A 24 kg motor-driven vacuum pump stands on four feet that keep its metal base off the bench and damp its buzz. Design the soft part of one foot. Heights are from the bench.

- The base's foot plate lies from 1.5 to 15 mm. It has a slot 10.5 mm wide, open at the outer edge, with a round end centred on the foot's axis.
- A steel sleeve, 7.5 mm outside and 18 mm long, stands on the axis from the bench up. It is tapped for a screw from below and must be fixed in the foot for good.
- The foot is pushed in from the side by hand, and must stay in when the pump is lifted.
- A wall of the base stands 13.5 mm from the axis above the plate, with a 1 mm bevel at its foot.
- Load: up to 90 N, with steady vibration at 24 Hz.
- Indoors, 5 to 40 °C, dry.
- 16,000 a year.

The foot has to grip a plate from both sides and still slide into an open slot, so it is a spool. Natural rubber suits the vibration and the dry room, and it is moulded and bonded straight onto the sleeve. The mould splits along the axis, because the waist could not be drawn out endways.

The neck is 11 mm in the 10.5 mm slot, so the rubber is squeezed 0.25 mm a side and holds itself in. The lower disc is 17 mm across and fills the 1.5 mm under the plate. About 80 mm² of it carries the load, since the slot is open on one side: 90 N / 80 mm² = 1.1 MPa. The upper disc, also 17 mm, is 3 mm thick; the foot hangs from it when the pump is lifted. Its 8.5 mm radius clears the bevel at the wall's foot by 4 mm. The discs' rims are rounded 0.5 mm.

The part in CadQuery (millimetres):

```python
"""Mount."""

import cadquery as cq

SOLE_Z = 1.5
FOOT_Z = 15
MOUNT_D = 17
MOUNT_T = 3
MOUNT_NECK = 10.5
SLEEVE_D = 7.5
MOUNT_H = FOOT_Z + MOUNT_T


def turned(*profile):
    """A solid of revolution about z, from (radius, z) corners."""
    return cq.Workplane("XZ").polyline(profile).close().revolve(360, (0, 0, 0), (0, 1, 0))


r, neck, bore = MOUNT_D / 2, MOUNT_NECK / 2 + 0.25, SLEEVE_D / 2
mount = (
    turned((bore, 0), (r, 0), (r, SOLE_Z), (neck, SOLE_Z), (neck, FOOT_Z), (r, FOOT_Z), (r, MOUNT_H), (bore, MOUNT_H))
    .edges(cq.selectors.RadiusNthSelector(-1))
    .fillet(0.5)
)

result = mount
```
